Needed: the rear plate of an electric actuator, which carries a motor above the screw, with a belt behind. Datum: screw axis on the plate's front face, seen from the front.
- Bearing block on the front: 75 x 50 mm, spigot 39.8 mm across and 6 long, four M6 x 45 screws from behind on 50 x 25, 4 mm dowel 32.5 mm left, reaching 6 mm in. Push on the screws: 5,340 N.
- Motor on the front: NEMA 34, 73 mm pilot, four M5 on a 69.6 mm square. It slides from 94 to 97 mm above the datum to tighten the belt, which pulls it down with up to 286 N.
- Motor screws enter loose nuts, 13 x 9 x 5 mm with 3 mm corners, which may not turn.
- Belt cover behind: M5 screws at (0, 43.5), (±19, 144) and (±19, -21.5); 4 mm dowels at (±32.5, 32.5).
- Two M6 mounting threads at (±36, -36.5).
- Room: 100 wide, 220 high. 250 a year.

The motor has to slide, so its opening is a 73.1 mm circle drawn out by 3 mm, with 5.5 mm screw slots drawn out to match. The opening still centres the motor sideways.

The plate is 6061-T6, milled from both faces, 89 x 198 x 12 mm. The 12 mm is shared out at the slots: pockets 5.2 mm deep take the nuts from behind, and 6.8 mm is left for the motor screws to clamp. Each pocket is 13.4 mm wide, so a nut slides but should jam after about 10 degrees of turn. The corners overlap by only 0.2 mm, so that is to be tested.

A 40 mm through bore takes the block's spigot and lets the screw's end pass. The M6 heads sink 6.4 mm into the back, clear of the belt, and bear on 5.6 mm of plate with 1,335 N each. Cover and mounting threads go right through. The cover's dowels are pressed in here, so they stay put when it comes off.

CAD program (CadQuery, mm):

```python
"""Motor plate."""

import cadquery as cq

AXIS_HEIGHT = 45.5
CENTRES = 95  # screw axis to motor axis
CLEARANCE = {3: 3.4, 4: 4.5, 5: 5.5, 6: 6.6}
EDGE, FINE_EDGE = 0.5, 0.3  # lead-ins and broken edges
OPEN_MOUTH = 0.7
DOWEL_D = 4
DOWEL_X = 32.5
PLATE_DOWEL_X = -DOWEL_X
DOWEL_PRESS_D, DOWEL_SLIP_D, DOWEL_DEPTH = 3.98, 4.1, 8  # reamed
TIE_X, TIE_Y, TIE_D, TIE_CBORE_D = 50, 25, 6, 11  # the bearing block's screws
TIE_CBORE_DEPTH = 6.4
PLATE_SPIGOT_D = 40
POCKET_ROUND = 3
PLATE_W, PLATE_H, PLATE_T = 89, 198, 12
PILOT_D, MOTOR_SQUARE, MOTOR_THREAD = 73.1, 69.6, 5  # NEMA 34
TENSION = 3  # the motor slides by this much to tighten the belt
SLACK = 1  # the share of that slide below the belt's own centres, to slip the belt on
SLOT_Y = CENTRES - SLACK + TENSION / 2
SLOT_NUT_W, SLOT_NUT_L, SLOT_NUT_T, SLOT_NUT_PLAY = 13, 9, 5, 0.2  # in pockets of the plate's back, captive under the cover's rim
SLOT_POCKET_DEPTH = SLOT_NUT_T + SLOT_NUT_PLAY
FOOT_PITCH, FOOT_HEIGHT, FOOT_THREAD = 72, 9, 6  # mounting holes
COVER_Y = 60.5
RECESS_PITCH = 56
COVER_THREAD, COVER_SCREW_X, COVER_TOP_Y, COVER_MIDDLE_Y = 5, 19, 144, 43.5
COVER_LOW_Y = -21.5
COVER_SCREWS = [(0, COVER_MIDDLE_Y)] + [(side * COVER_SCREW_X, y) for y in (COVER_TOP_Y, COVER_LOW_Y) for side in (-1, 1)]
COVER_DOWELS = [(side * DOWEL_X, COVER_Y - RECESS_PITCH / 2) for side in (-1, 1)]


def corners(width, height, y=0):
    """The four corners of a hole pattern."""
    return [(sx * width / 2, y + sy * height / 2) for sx, sy in ((1, 1), (-1, 1), (-1, -1), (1, -1))]


TIES = corners(TIE_X, TIE_Y)
FEET = [(side * FOOT_PITCH / 2, FOOT_HEIGHT - AXIS_HEIGHT) for side in (-1, 1)]
MOTOR_SLOTS = corners(MOTOR_SQUARE, MOTOR_SQUARE, SLOT_Y)


def rear(z):
    """A plane that looks backwards, with the piece's own x."""
    return cq.Plane(origin=(0, 0, z), xDir=(1, 0, 0), normal=(0, 0, -1))


def from_rear(points):
    """Points of the piece as they lie on a plane that looks backwards."""
    return [(x, -y) for x, y in points]


def slot_pockets():
    """A slot nut slides in each with the motor, and should jam after about 10 degrees of turn."""
    return (
        cq.Workplane("XY", origin=(0, 0, -PLATE_T))
        .pushPoints(MOTOR_SLOTS)
        .rect(SLOT_NUT_W + 2 * SLOT_NUT_PLAY, SLOT_NUT_L + 2 * SLOT_NUT_PLAY + TENSION)
        .extrude(SLOT_POCKET_DEPTH)
        .edges("|Z")
        .fillet(POCKET_ROUND)
    )


plate = (
    cq.Workplane("XY")
    .pushPoints([(0, PLATE_H / 2 - AXIS_HEIGHT)])
    .rect(PLATE_W, PLATE_H)
    .extrude(-PLATE_T)
    .edges("|Z")
    .chamfer(EDGE)
)

# The NEMA 34 pilot, drawn out for tensioning.
plate = (
    plate.pushPoints([(0, SLOT_Y)])
    .slot2D(TENSION + PILOT_D, PILOT_D, 90)
    .cutBlind(-PLATE_T)
    .faces("<Z or >Z")
    .edges()
    .chamfer(FINE_EDGE)
)

plate = (
    plate.pushPoints(MOTOR_SLOTS)
    .slot2D(TENSION + CLEARANCE[MOTOR_THREAD], CLEARANCE[MOTOR_THREAD], 90)
    .cutBlind(-PLATE_T)
    .pushPoints([(0, 0)])
    .cskHole(PLATE_SPIGOT_D, PLATE_SPIGOT_D + 2 * EDGE, 90, PLATE_T)
    .pushPoints(COVER_SCREWS)
    .cskHole(COVER_THREAD, COVER_THREAD + 2 * OPEN_MOUTH, 90, PLATE_T)
    .pushPoints(FEET)
    .cskHole(FOOT_THREAD, FOOT_THREAD + 2 * OPEN_MOUTH, 90, PLATE_T)
    .pushPoints([(PLATE_DOWEL_X, 0)])
    .cskHole(DOWEL_SLIP_D, DOWEL_D + 2 * FINE_EDGE, 90, DOWEL_DEPTH)
    .cut(slot_pockets())
)

plate = (
    plate.copyWorkplane(cq.Workplane(rear(-PLATE_T)))
    .pushPoints(TIES)
    .cboreHole(CLEARANCE[TIE_D], TIE_CBORE_D, TIE_CBORE_DEPTH, PLATE_T)
    .pushPoints(from_rear(COVER_DOWELS))
    .cskHole(DOWEL_PRESS_D, DOWEL_D + 2 * FINE_EDGE, 90, DOWEL_DEPTH)
)

result = plate
```
